A robot arm's telescope is pushed by a lead screw, and a small gearmotor turns that screw through one pair of spur gears. This is the gear on the screw.

- Shaft: 6 mm, with a flat 0.5 mm deep. The flat runs from 5.5 to 11.5 mm, measured from a shim ring on the shaft.
- A retaining clip sits 12 mm from the shim. When the telescope pulls in, the screw's thrust, up to 690 N, passes from the clip through the gear to the shim.
- Mating gear: module 0.8, 32 teeth, 20°, 6 mm wide, next to the shim, at 20.15 mm centres.
- The screw must turn 32/18 times as fast as the motor.
- Torque on the screw: 0.51 N m, 0.70 at peak.
- Greased and enclosed.
- 150 a year.

The ratio asks for 18 teeth at module 0.8, a pitch diameter of 14.4 mm. Peak torque puts 0.70 / 0.0072 = 97 N on a tooth. Over a 6 mm face that bends it with about 66 MPa, easy for C45 without hardening. I turn the blank, hob the teeth and tap the hub, then blacken it so that it holds a film of oil.

The gear is also a strut. Its total length is 12 mm, so it fills the space between shim and clip and passes the thrust straight through.

The hub is 12 mm in diameter, just under the 12.4 mm root circle, so the hob runs out without touching it. An M3 set screw, 9 mm from the toothed end, lands on the shaft's flat. The bore is 6.02 mm, a close sliding fit. Teeth are thinned by 0.08 mm for backlash.

The model, in FreeCAD:

```python
"""Telescope pinion."""

import math
import FreeCAD as App
import Part
from FreeCAD import Vector


def polar(radius, angle):
    return Vector(radius * math.cos(math.radians(angle)), radius * math.sin(math.radians(angle)), 0)


X = Vector(1, 0, 0)
LEAD_IN = 0.5
TELESCOPE_GEARS, SMALL_GEAR_FACE = (0.8, 32, 18), 6


def gear_face(module, teeth, backlash):
    """Involute teeth of 20 degrees, the first on +x."""
    pitch = module * teeth / 2
    base, root, tip = pitch * math.cos(math.radians(20)), pitch - 1.25 * module, pitch + module
    involute = lambda r: math.tan(math.acos(base / r)) - math.acos(base / r)
    half = lambda r: math.degrees((math.pi * module / 2 - backlash) / (2 * pitch) + involute(pitch) - involute(max(r, base)))
    foot = max(root, base)
    edges = []
    for k in range(teeth):
        at = lambda r, s, n=0: polar(r, 360 * (k + n) / teeth + s * half(r))
        if foot > root:
            edges.append(Part.LineSegment(at(root, -1), at(foot, -1)).toShape())
        edges.append(Part.Arc(at(foot, -1), at((foot + tip) / 2, -1), at(tip, -1)).toShape())
        edges.append(Part.LineSegment(at(tip, -1), at(tip, 1)).toShape())
        edges.append(Part.Arc(at(tip, 1), at((foot + tip) / 2, 1), at(foot, 1)).toShape())
        if foot > root:
            edges.append(Part.LineSegment(at(foot, 1), at(root, 1)).toShape())
        edges.append(Part.LineSegment(at(root, 1), at(root, -1, 1)).toShape())
    return Part.Face(Part.Wire(edges))


module = TELESCOPE_GEARS[0]
teeth = TELESCOPE_GEARS[2]
width = SMALL_GEAR_FACE
bore = 6.02
hub = 12
length = 12
screw = 3
screw_z = (width + length) / 2

gear = gear_face(module, teeth, 0.1 * module).extrude(Vector(0, 0, width))

# hub with a lead-in at its free end
boss = Part.makeCylinder(hub / 2, length)
boss = boss.makeChamfer(LEAD_IN, [e for e in boss.Edges if abs(e.CenterOfMass.z - length) < 1e-3])
gear = gear.fuse(boss).removeSplitter()

# bore, and the screw hole through one side of the hub
gear = gear.cut(Part.makeCylinder(bore / 2, length))
gear = gear.cut(Part.makeCylinder(screw / 2, hub / 2, Vector(0, 0, screw_z), X))

result = gear
Part.show(result)
```
